Two brackets per dicing saw, 400 a year, tie the rear wall of its stainless splash case to the frame's left and right uprights once the case has been slid in from the front. Measured from the corner where the wall's dry rear face meets an upright's inner side at a right angle, the upright runs 50.8 mm back and has two M5 threads 25.4 mm back and 140 mm apart in height, entered from the machine's middle; along the wall, the rim of a hose grommet begins 27.6 mm from the corner. The wall is 1.5 mm thick and must not be pierced, the case's weight rests on the frame below, and hands push its covers with about 10 N.

An angle does this job: one leg is welded to the wall, the other lies along the upright. The second leg is parallel to the way the case slides in, so it slides along the upright, and its screws go in from the dry side without a hole in the wet wall.

It is 304, like the wall it is welded to, laser-cut from 2.28 sheet, folded once and passivated after welding. The foot on the wall is 22 wide and stays 5.6 clear of the grommet. The leg is 38 long, which leaves 12.6 of metal behind the hole centres. At 180 high, it has 20 beyond each hole's centre.

The holes are 5.5 for M5, so the case can shift 0.25 each way before the screws are tightened. They lie evenly about mid-height; turned over, the same piece fits the other upright.

The part in CadQuery (millimetres):

```python
"""Case bracket, as it sits on the right upright.

The corner of wall and upright is at X 274.6, Y 417. X runs right, Y back and Z up from the bracket's mid-height.
"""

import cadquery as cq

SIDES = (-1, 1)
PLATE = 2.28
TUBE = 50.8
SLIM = 25.4
WALL_Y = 417
FRAME_X = 300
UPRIGHT_Y = WALL_Y + TUBE / 2
CASE_BRACKET = (22, 38, 90)
CLEARANCE = 5.5  # M5

x, (foot, leg, half) = FRAME_X - SLIM, CASE_BRACKET

result = (
    cq.Workplane("XY")
    .polyline([
        (x - foot, WALL_Y),
        (x, WALL_Y),
        (x, WALL_Y + leg),
        (x - PLATE, WALL_Y + leg),
        (x - PLATE, WALL_Y + PLATE),
        (x - foot, WALL_Y + PLATE),
    ])
    .close()
    .extrude(half, both=True)
    # The sheet is bent at an inner radius of one thickness
    .edges(cq.selectors.NearestToPointSelector((x, WALL_Y, 0)))
    .fillet(2 * PLATE)
    .edges(cq.selectors.NearestToPointSelector((x - PLATE, WALL_Y + PLATE, 0)))
    .fillet(PLATE)
    # Clearance holes
    .copyWorkplane(cq.Workplane("YZ", origin=(x, UPRIGHT_Y, 0)))
    .pushPoints([(0, s * 70) for s in SIDES])
    .hole(CLEARANCE)
)
```
